One end of a 230 V relay coil has to reach an M3 screw that an electrician can get at past a cover, and this part (100,000 a year) makes that connection. Measured from the coil's axis and the top of its plastic shelf, it lies over a 2.1 mm peg at 16.5 mm and, beyond 20.7 mm, in a pocket 7 mm wide, with the coil's lead soldered at 13.5 mm; the screw, which has a 6.2 mm square washer, leans 35° outward and meets its seat 31.5 mm out and 5.5 mm up, over two plastic ledges. The housing leaves 1.6 mm above the shelf between 18.3 and 20.3 mm. Currents stay under 1 A, but the joint must hold wires up to 2.5 mm² and resist a 50 N pull.

With under 1 A to carry, stiffness and thread decide the section, not current. The part is a strip of 1.5 mm brass, 6.7 mm wide, stamped and bent in one progressive tool, then tinned for soldering.

It runs flat along the shelf under the housing's 1.6 mm gap, rises at 65° and turns down into a pad at 35°, square to the screw. The inside bend radii are 1.5 mm, one thickness, so the brass does not crack.

A plain 1.5 mm strip would give an M3 screw only three pitches. A collar drawn 1.3 mm out of the underside makes the thread 2.8 mm long, between five and six pitches. It hangs between the two ledges that carry the pad.

The hole for the peg is 2.0 mm, so the strip presses on and stays put while the lead is soldered.

CAD program (CadQuery, mm):

```python
"""Coil terminal. x counts from the coil's axis; the top of the shelf lies at z = 41.5."""

from math import cos, radians, sin, tan
import cadquery as cq

SHELF_Z = (39, 41.5)
SMALL_T, TAG_W, TAG_X, PEG_X, PEG_D = 1.5, 6.7, 12.5, 16.5, 2
TAG_SEAT, TAG_TILT, TAG_RISE, TAG_PAD = (31.5, 47), 35, 65, (6.5, 5)  # the screw leans out so that a driver reaches it past the cover


def formed(middle_line, angles, t, r, width):
    """A bent strip of thickness t and inside radius r, centred on the XZ plane."""
    before, after = [angles[0]] + angles, angles + [angles[-1]]
    upper, lower = [], []
    for (x, z), a, b in zip(middle_line, before, after):
        lean, reach = radians(a + b) / 2, t / 2 / cos(radians(b - a) / 2)
        dx, dz = -reach * sin(lean), reach * cos(lean)
        upper.append((x + dx, z + dz))
        lower.append((x - dx, z - dz))
    strip = cq.Workplane("XZ").polyline(upper + lower[::-1]).close().extrude(width / 2, both=True)
    for i in range(1, len(middle_line) - 1):
        inside, outside = (upper[i], lower[i]) if after[i] > before[i] else (lower[i], upper[i])
        for (x, z), radius in ((inside, r), (outside, r + t)):
            strip = strip.edges(cq.selectors.NearestToPointSelector((x, 0, z))).fillet(radius)
    return strip


def tag_line():
    """The middle line of a coil terminal: along the shelf, up, and down its leaning pad."""
    tilt, z = radians(TAG_TILT), SHELF_Z[1] + SMALL_T / 2
    x0, z0 = TAG_SEAT[0] - SMALL_T / 2 * sin(tilt), TAG_SEAT[1] - SMALL_T / 2 * cos(tilt)
    top, end = ((x0 + d * cos(tilt), z0 - d * sin(tilt)) for d in (-TAG_PAD[0], TAG_PAD[1]))
    return [(TAG_X, z), (top[0] - (top[1] - z) / tan(radians(TAG_RISE)), z), top, end]


TAG_PLACE = cq.Plane(
    origin=(TAG_SEAT[0], 0, TAG_SEAT[1]),
    xDir=(cos(radians(TAG_TILT)), 0, -sin(radians(TAG_TILT))),
    normal=(sin(radians(TAG_TILT)), 0, cos(radians(TAG_TILT))),
)
COLLAR_H = 1.3


def tapped_collar(strip, place):
    """An extruded M3 collar under a strip whose top face is at the place."""
    collar = cq.Workplane(place).circle((3 + SMALL_T) / 2).extrude(-(SMALL_T + COLLAR_H))
    bore = cq.Workplane(place).circle(3 / 2).extrude(-(SMALL_T + COLLAR_H))
    return strip.union(collar).cut(bore)


terminal = formed(tag_line(), [0, TAG_RISE, -TAG_TILT], SMALL_T, SMALL_T, TAG_W)
terminal = tapped_collar(terminal, TAG_PLACE)
terminal = terminal.cut(
    cq.Workplane("XY", origin=(PEG_X, 0, SHELF_Z[1] + SMALL_T)).circle(PEG_D / 2).extrude(-SMALL_T)
)

result = terminal
```
